This part carries a track sprocket on a gear motor's shaft in a small classroom robot. Distances run outward from the motor's mounting face.

- Shaft: 5 mm across, ending at 14 mm. A flat, 4.5 mm across, starts at 4 mm.
- Screw heads beside the shaft reach out to 4.9 mm and come within 4.5 mm of its axis. Nothing that turns may touch them.
- Sprocket: plastic hub from 19.9 to 37.9 mm. Its bore is 7 mm across, with two flats 5.5 mm apart.
- The sprocket's place along the shaft must repeat without measuring, since it sets the track's line.
- The sprocket comes off from outside with a hex key.
- Torque: 0.2 N m at most, in both directions.
- Room: 30 mm across, around the shaft.
- Need: 4,000 a year, for dry indoor use.

The main surfaces are concentric, so it is turned from 6061-T6 bar, with the flats milled afterwards. It is 32 mm long: a 12 mm body of 14 mm and a 7 mm tip of 18 mm, flush with the hub's outer end. A screw and washer there pull onto metal and don't crush the plastic.

The bore is 8.1 mm deep with a flat floor. Pushed home on the shaft's end, the body starts at 5.9 mm, 1 mm clear of the screw heads, and its shoulder puts the sprocket at 19.9 mm.

An M3 lock screw, 3 mm from the inner end, bears on the shaft's flat. The screw's end is 2.3 mm across, so 0.2 N m needs 0.2 / 0.00114 = 175 N, easy for an M3. The 3.5 mm wall gives it seven turns of thread.

The tip is tapped M3 for 8 mm, which leaves 1.25 mm of wall at the flats.

The model, in CadQuery:

```python
"""Coupling. From the motor's end at z = 0. The lock screw lies along x."""

import cadquery as cq

WHEEL_WALL = 1.8
SPROCKET_X = -72.1
SPOOL_HALF = 16.2
COUPLING_D, COUPLING_L, COUPLING_EDGE = 12, 14, 0.4
TIP_D, TIP_FLATS, TIP_THREAD_L, TIP_DRILL_L = 7, 5.5, 8, 10
TIP_L = SPOOL_HALF + WHEEL_WALL  # through both halves of the sprocket: the screw draws its washer onto metal
COUPLING_X = SPROCKET_X + SPOOL_HALF + COUPLING_L  # its end toward the motor
LOCK_AT = 3  # lock screw from that end, set with thread lock; its key passes beside the track's cleats
CHASSIS_W = 76
SHEET = 2
SHAFT_D = 5
SHAFT_L = 14
MOTOR_X = -CHASSIS_W / 2 + SHEET
COUPLING_BORE_L = COUPLING_X - MOTOR_X + SHAFT_L  # the shaft's end stops on the bore's flat floor, which sets the track's line
M3 = 3
M3_PITCH = 0.5

top = COUPLING_L + TIP_L
tip = (
    cq.Workplane("XY", origin=(0, 0, COUPLING_L))
    .circle(TIP_D / 2)
    .extrude(TIP_L)
    .faces(">Z")
    .chamfer(COUPLING_EDGE)
    .intersect(cq.Workplane("XY").box(TIP_FLATS, COUPLING_D, top, centered=(True, True, False)))
)
bore = cq.Workplane("XY").circle(SHAFT_D / 2).extrude(COUPLING_BORE_L)
lock = cq.Workplane("YZ", origin=(0, 0, LOCK_AT)).circle(M3 / 2).extrude(COUPLING_D)

coupling = (
    cq.Workplane("XY")
    .circle(COUPLING_D / 2)
    .extrude(COUPLING_L)
    .edges("%CIRCLE")
    .chamfer(COUPLING_EDGE)
    .union(tip)
    .cut(bore)
    .faces("<Z")
    .edges(cq.selectors.RadiusNthSelector(0))
    .chamfer(COUPLING_EDGE)
    .faces(">Z")
    .workplane(origin=(0, 0, top))
    .cboreHole(M3 - M3_PITCH, M3, TIP_THREAD_L, TIP_DRILL_L)
    .cut(lock)
)

result = coupling
```
